A cable manager on an indoor rack needs a door that hides its patch cords, swings down on a continuous hinge 482.6 mm long and is held shut by magnets. From the middle of the pin's axis, door shut (x forward, z up, mm), the hinge's upright leaf has its front face at x 3.15 and reaches z 19; at 180 degrees open, the door must land on a flat stop 3.15 below the axis; two rod magnets, 8 in diameter and 16 long, lie along y at y ±207.5, x -1.05, z 78.35, each pulling 4 N on the shut door, in holders whose fronts stop the door at x 3.15 from z 73.3 to 76.3 and lean forward 20 degrees above that. A fingertip opens it, a hand may push it with 50 N, nothing may rise above z 83.8, and the yearly need is 4,000.

Magnets have to hold the door directly, so it is steel: DC01, 1.5 mm thick, which needs no separate striker plates. The outline is plain and has no holes, so it is laser cut and then bent once.

The back lies flat on the hinge leaf. The lower edge sits 3.15 mm above the pin's axis, which brings it onto the stop at exactly 180 degrees and leaves a 15.9 mm lap on the leaf for spot welds.

The top 5 mm flares forward by 20 degrees. This gives the fingertip an edge to pull, stiffens the free edge, and follows the holders' lean with 0.1 mm to spare, so the door lands on their flat fronts and stays 0.75 mm from the rods. It ends at z 81.3, inside the limit.

Hands meet every side, so the corners are R3 and the cut edges are brushed to R0.3.

CAD program (CadQuery, mm):

```python
"""Cover. The origin is the middle of the lower edge, on the back: x 3.15, z 3.15 from the pin's axis.
FLARE_Z, AXIS_Z and COVER_Z are heights above the manager's underside, which is 4.65 below that axis."""

import math

import cadquery as cq

WIDTH = 482.6
SHEET = 1.5
BEND_R = 1.5 * SHEET  # more than DC01 needs
EDGE_R = 0.3  # cut edges are brushed round on both faces, for hands, cords and the coat
FLARE_Z, FLARE_L, FLARE_ANGLE = 80, 5, 20
CORNER_R = 3
LEAF_T = 1.5
PIN_D, PIN_PLAY = 3.2, 0.1
CURL_R = (PIN_D + PIN_PLAY) / 2
BARREL_R = CURL_R + LEAF_T
AXIS_Z = SHEET + BARREL_R
COVER_Z = AXIS_Z + BARREL_R  # wide open, this edge butts under the fixed leaf


def across_sheet(edge):
    return abs(edge.Length() - SHEET) < 0.001


def cut_rim(edge):
    """Both rims of every cut through the sheet; only the bend lines run the full width."""
    return not across_sheet(edge) and edge.Length() < WIDTH - 0.001


flare = math.radians(FLARE_ANGLE)

cover = (
    cq.Workplane("XZ")
    .moveTo(SHEET, 0)
    .lineTo(SHEET, FLARE_Z - COVER_Z)
    .tangentArcPoint((BEND_R * (1 - math.cos(flare)), BEND_R * math.sin(flare)))
    .polarLine(FLARE_L, 90 - FLARE_ANGLE)
    .polarLine(SHEET, 180 - FLARE_ANGLE)
    .polarLine(FLARE_L, 270 - FLARE_ANGLE)
    .tangentArcPoint((0, FLARE_Z - COVER_Z), relative=False)
    .lineTo(0, 0)
    .close()
    .extrude(WIDTH / 2, both=True)
)
cover = cover.edges().filter(across_sheet).fillet(CORNER_R)
cover = cover.edges().filter(cut_rim).fillet(EDGE_R)

result = cover
```
